- When a fume hood's front is fully raised, it hangs on two of these. Each also clamps the plastic fascia it stands on.
- Datum: the fascia's top surface, with the post square to it.
- Below the surface: 3 mm of fascia with an 8 mm hole, then steel with an M6 thread from 3.6 to 8.5 mm down, open beneath. The fascia grows with heat and may shift 1 mm sideways round the thread.
- Above it: a hook-shaped corner of the 8 mm acrylic front bears on the post's rear side, 40 mm up, and pulls it forward. It must not slip off over the top.
- Load: 38 N on one post, the weight of both panes ((2.55 + 1.30) kg × 9.81), in case only one corner catches.
- Surroundings: 15 to 40 °C, solvent vapour, wiping.
- Quantity: 4,000 a year, two per hood.

Everything here but the key's socket is round about one axis, so the post is turned from aluminium 6061-T6 bar in one piece and anodised black. Head and shank are smooth: fingers that pinch the head with 50 N, at a friction of 0.4, turn it with only 50 N × 0.4 × 21 mm = 420 N mm, less than half of the 1 N m it is tightened to. So the top of the head has a hexagon socket, 5 mm across flats and 4 mm deep, broached over a drilled hole that may run 2 mm deeper. The socket reaches 1.5 mm into the shank and leaves 3.1 mm of wall there outside its corners.

The shank is 12 mm across. Its shoulder presses on the fascia round the 8 mm hole, and still covers the hole's edge by 1 mm when the fascia has shifted 1 mm. The shank runs 47 mm up to a head 21 mm across and 2.5 mm thick. The acrylic bears at 40 mm, so the head sits 7 mm above it and overhangs the shank by 4.5 mm all round, which keeps the hook from riding off.

Below the shoulder are 11 mm of M6, enough to pass right through the nut and 2.5 mm beyond. The first 2 mm are a relief, 4.6 mm across, so the thread cannot run out before the shoulder lands. It lies wholly within the fascia's thickness.

The relief is the weakest section: 38 N × (40 + 2) mm / (π × 4.6³ / 32) = 167 MPa, against a yield of about 240 MPa. Tightening adds to this, so the key must stop at 1 N m: that pulls with about 1,000 N mm / (0.2 × 6 mm) = 833 N, or 50 MPa in the relief, which makes 217 MPa in all. The 10 N m usual for a steel M6 would break the post there.

The model, in build123d:

```python
"""Post. The raised sash hooks behind the two posts, under their heads; they also clamp the fascia. M6, with a relief under the shoulder."""

from build123d import *

POST_D = 12
POST_H = 47
POST_HEAD = 21
POST_HEAD_H = 2.5
POST_THREAD = 11
POST_SOCKET = 5  # across flats, for a hexagon key
POST_SOCKET_DEPTH = 4

with BuildPart() as post:
    with BuildSketch(Plane.XZ):
        Polygon((0, -POST_THREAD), (2.3, -POST_THREAD), (3, 0.7 - POST_THREAD), (3, -2), (2.3, -2), (2.3, 0), (POST_D / 2, 0), (POST_D / 2, POST_H),
                (POST_HEAD / 2, POST_H), (POST_HEAD / 2, POST_H + POST_HEAD_H), (0, POST_H + POST_HEAD_H), align=None)
    revolve(axis=Axis.Z)
    with BuildSketch(Plane.XY.offset(POST_H + POST_HEAD_H)):
        RegularPolygon(POST_SOCKET / 2, 6, major_radius=False)
    extrude(amount=-POST_SOCKET_DEPTH, mode=Mode.SUBTRACT)

result = post.part
```
